We need the body of a disposable 500 mL culture-media bottle, square in plan and at most 85 mm wide. Heights are from the bench.

A clear copolyester neck is joined to it for good, without adhesive. The neck sits on a flat step at 138 mm, 36 mm across outside and 34 inside, and fits over a cone that narrows to 30.5 mm at 142 mm. The bore there is 28.5 mm. Cap torque of 3.1 N m passes through this joint.

Users must see clouding and read marks every 50 mL from 100 to 500, on two opposite sides, with at least 15 mm for each 100 mL. Leave 100 mL free above. They grip two walls with 15 N. Neck and cap add about 22 g, centred about 156 mm up; the empty bottle must stand on a 10 degree slope.

Service is -40 to 50 °C, after gamma sterilising. Yearly need: 1,000,000.

Clouding has to show and the bottle gets knocked, so I use clear PET, blow moulded with a 1 mm wall. A 15 N squeeze then bends a wall by roughly 2.6 mm.

At 76.5 mm square the inside area is 5,495 mm², which gives 18.2 mm for each 100 mL. The top mark falls near 94 mm, and the straight wall runs on to about 113 mm for headspace.

The mould parts through opposite corners, so the flat walls need no taper and the 0.3 mm ticks release on their 45 degree flanks. Corners of 9 mm and a heel of 8 mm limit thinning where the wall stretches most.

A 5 mm recess leaves a flat standing rim that reaches 30 mm from the axis, so the empty bottle tips at about 19 degrees. Four slopes lead up to the round foot of the neck. Inside, a funnel runs parallel to the cone and keeps the wall even under the weld.

The model, in build123d:

```python
"""Bottle."""

from functools import cache
from math import radians, tan
from build123d import *

BORE_DRAFT = 0.5
BORE_TAPER = tan(radians(BORE_DRAFT))
WIDTH, CORNER_R, HEEL_R = 76.5, 9, 8
WALL = 1
SHOULDER_Z, SHOULDER_R = 117.5, 9
PEAK_Z, PEAK_W, PEAK_R = 137, 32, 15.5  # the shoulder's slopes run to this section, inside the neck
RECESS_D, RECESS_TOP_D, RECESS_H, RECESS_R = 45, 35, 5, 4
GATE_D, GATE_H = 8, 0.4
MARKS_ML = range(100, 501, 50)
TICK_X, TICK_LONG, TICK_SHORT, TICK_W, TICK_H = -11.5, 8.5, 4, 0.8, 0.3
CAP_Z = 145.5
SEAT_H = 23.5
FOOT_D, FOOT_R, FUNNEL_R = 36, 2.5, 6
RIM_Z = CAP_Z + SEAT_H
BORE = 29
LEAD_H = 0.8
SEAM_Z, SEAM_LAND, THROAT_Z = 138, 1, 142
THROAT_D = BORE - 2 * (RIM_Z - LEAD_H - THROAT_Z) * BORE_TAPER
SCARF = [(FOOT_D / 2, SEAM_Z), (FOOT_D / 2 - SEAM_LAND, SEAM_Z), (THROAT_D / 2 + WALL, THROAT_Z)]
UP = (Align.CENTER, Align.CENTER, Align.MIN)


def flask(inset, spout, blend):
    """Body and shoulder, set in from the outside by inset, blended into a round spout of the given (r, z) profile."""
    width, lean = WIDTH - 2 * inset, 0.4 * inset  # lean: how far a corner of 45 degrees shifts along its wall
    shoulder_z = SHOULDER_Z - lean
    with BuildPart() as body:
        with BuildSketch(Plane.XY.offset(inset)):
            RectangleRounded(width, width, CORNER_R - inset)
        extrude(amount=shoulder_z - inset)
        with BuildSketch(Plane.XY.offset(shoulder_z)):
            RectangleRounded(width, width, CORNER_R - inset)
        with BuildSketch(Plane.XY.offset(PEAK_Z - lean)):
            RectangleRounded(PEAK_W - 2 * inset, PEAK_W - 2 * inset, PEAK_R - inset)
        loft(ruled=True)
        fillet(body.edges().filter_by_position(Axis.Z, shoulder_z, shoulder_z), SHOULDER_R - inset)
        fillet(body.edges().group_by(Axis.Z)[0], HEEL_R - inset)

        # Base recess
        with Locations((0, 0, inset)):
            Cone(RECESS_D / 2 + lean, RECESS_TOP_D / 2 + lean, RECESS_H, align=UP, mode=Mode.SUBTRACT)
        foot_edge, top_edge = body.edges(Select.LAST).filter_by(GeomType.CIRCLE).sort_by(Axis.Z)
        fillet(foot_edge, RECESS_R - inset)
        fillet(top_edge, RECESS_R + inset)

        # Spout
        with BuildSketch(Plane.XZ):
            Polygon((0, SHOULDER_Z), *spout, (0, THROAT_Z), align=None)
        revolve()
        fillet(body.edges(Select.NEW).filter_by_position(Axis.Z, SHOULDER_Z, PEAK_Z), blend)
    return body.part


@cache
def room():
    """What the body holds: a funnel, parallel to the welded cone, leads from the shoulder into the neck's bore."""
    slope = (SCARF[1][0] - SCARF[2][0]) / (THROAT_Z - SEAM_Z)
    return flask(WALL, [(THROAT_D / 2 + slope * (THROAT_Z - SHOULDER_Z), SHOULDER_Z), (THROAT_D / 2, THROAT_Z)], FUNNEL_R)


def level(ml):
    """The height to which so many millilitres fill the bottle."""
    z = 2 * HEEL_R
    base = split(room(), Plane.XY.offset(z), Keep.BOTTOM)
    return z + (1000 * ml - base.volume) / base.faces().sort_by(Axis.Z)[-1].area


@cache
def outside():
    """The body as the mould forms it, with the round mark in its base and the scales."""
    with BuildPart() as shape:
        add(flask(0, [(FOOT_D / 2, SHOULDER_Z), *SCARF], FOOT_R))
        with Locations((0, 0, RECESS_H - GATE_H)):
            Cone(GATE_D / 2 - 2 * GATE_H, GATE_D / 2, GATE_H, align=UP)
        for turn in (0, 180):
            with BuildSketch(Plane.XZ.rotated((0, 0, turn)).offset(WIDTH / 2)):
                for ml in MARKS_ML:
                    with Locations((TICK_X, level(ml))):
                        Rectangle(TICK_SHORT if ml % 100 else TICK_LONG, TICK_W, align=(Align.MIN, Align.CENTER))
            extrude(amount=TICK_H, taper=45)
    return shape.part


with BuildPart() as bottle:
    add(outside())
    add(room(), mode=Mode.SUBTRACT)

result = bottle.part
```
